A clamp holds a MIG torch on a welding carriage. This is its fixed half; a hinged jaw closes against it. Positions are in mm: x from the pivot screw toward the hinge, depth from the mounting face.

- Mounting: M5 screws at x = 0 and 15, reaching 5 deep. The clamp swings 10° each way about the first.
- Torch: necks of 16 to 25, square to x, centred at x = 6.5. The jaws part at depth 15.
- Hinge: an M5 threaded eye, 15.8 of thread, enters at x = 22.75 from the torch side. Its shoulder seats at depth 18. It is unscrewed by up to 12 for thick necks and must keep 5 engaged. The moving jaw has a slot 8.2 wide round it.
- Closing bolt: M5 with a 6 mm head on a 3 mm cross pin at x = -9.5, depth 10.5. It must swing outward. Tightened by hand at 1 N m, it pulls about 1 kN.
- A wall stands at x = -17. When the clamp is set high, the face of the swivel block stands beside it at x = 29.

It works close to the arc, in spatter. 400 a year.

Everything here hangs on one profile, so the jaw is milled from the side first: outline, torch seat and pin hole. The lug, threads and fork follow. It is S355 steel, zinc-plated.

The seat is an arc of 12.5 mm radius, 6.5 mm deep, with a groove along its middle. Thinner necks rest on the groove's two edges instead of rocking on one line.

The groove leaves 7.2 mm of steel behind the torch. With 1 kN at 16 mm from the torch's axis, 24 mm of jaw length bends at about 77 MPa.

A lug 8 mm wide lengthens the eye's thread to 18 mm, so 5.8 mm stay engaged when it is 12 mm out. A 6.2 mm fork, open at the end, lets the bolt swing clear.

At 10° of swing the nearest corners pass the wall by 1.6 mm and the swivel block by 0.8 mm. The thinnest steel is at the pivot screw's hole: with 6.3 mm of thread, the drill's tip stops 1.2 mm from the torch seat.

The model, in CadQuery:

```python
"""Fixed jaw. The brief's x is x + 16 here, and its depth is 12 - z: the mounting face is at z = 12, and the torch lies below it, along y."""

import cadquery as cq

PITCH = {5: 0.8}  # ISO metric coarse
BLOCK_Z = (-10, 14)
CLAMP_X = -16
CLAMP_PITCH = 15
CLAMP_D, CLAMP_DEPTH = 5, 6.3
INSULATOR_T = 2
JAW_X = (-29.5, 10.5)
JAW_W = 24
JAW_FACE = -3
SEAT_X, SEAT_R, SEAT_DEEP, SEAT_RELIEF = -9.5, 12.5, 6.5, (4.6, 6.4)
JAW_PIN, EYE_PIN, LUG_W, FORK_W = (6.75, -10), (-25.5, 1.5), 8, 6.2
EYE_PIN_D, HINGE_EYE_D = 3, 5
LUG_Z = -6  # the hinge's eye is unscrewed from this lug to keep the jaws parallel: 2.6 mm for a torch of 16, 12 for one of 25

JAW_TOP = BLOCK_Z[1] - INSULATOR_T
CLAMP_SCREWS = [(CLAMP_X, 0), (CLAMP_X + CLAMP_PITCH, 0)]
FORK_END = EYE_PIN[0] + 4.6
LUG_R = JAW_X[1] - JAW_PIN[0]


def cross_bore(x, z, d):
    """A cylinder along y, through the whole width of the jaw."""
    return cq.Workplane("XZ").moveTo(x, z).circle(d / 2).extrude(JAW_W / 2, both=True)


def tapped_hole(d, depth):
    """A blind tapped hole down from the origin, with its core and the drill's point."""
    core = d - PITCH[d]
    core_depth = depth + 1.7 * PITCH[d]
    return (
        cq.Workplane("XZ")
        .polyline([
            (0, 0),
            (d / 2, 0),
            (d / 2, -depth),
            (core / 2, -depth),
            (core / 2, -core_depth),
            (0, -core_depth - 0.3 * core),
        ])
        .close()
        .revolve(360, (0, 0, 0), (0, 1, 0))
    )


# body and lug
jaw = (
    cq.Workplane("XY", origin=(JAW_X[0], 0, JAW_FACE))
    .box(JAW_X[1] - JAW_X[0], JAW_W, JAW_TOP - JAW_FACE, centered=(False, True, False))
)
lug = (
    cq.Workplane("XY", origin=(JAW_PIN[0], 0, LUG_Z))
    .box(2 * LUG_R, LUG_W, JAW_FACE - LUG_Z, centered=(True, True, False))
)
jaw = jaw.union(lug)

# the torch's seat, and the groove in it, which makes it bear on two lines
jaw = jaw.cut(cross_bore(SEAT_X, JAW_FACE + SEAT_DEEP - SEAT_R, 2 * SEAT_R))
jaw = jaw.cut(cross_bore(SEAT_X, JAW_FACE + SEAT_RELIEF[0], SEAT_RELIEF[1]))

# fork for the swing bolt, and its pin
fork = cq.Workplane("XY").center(FORK_END - 10, 0).slot2D(20, FORK_W).extrude(JAW_W, both=True)
jaw = jaw.cut(fork).cut(cross_bore(*EYE_PIN, EYE_PIN_D))

# clamp screws
for x, y in CLAMP_SCREWS:
    jaw = jaw.cut(tapped_hole(CLAMP_D, CLAMP_DEPTH).translate((x, y, JAW_TOP)))

# hinge eye
hinge_eye = (
    cq.Workplane("XY", origin=(JAW_PIN[0], 0, LUG_Z))
    .circle(HINGE_EYE_D / 2)
    .extrude(JAW_TOP - LUG_Z)
)
jaw = jaw.cut(hinge_eye)

result = jaw
```
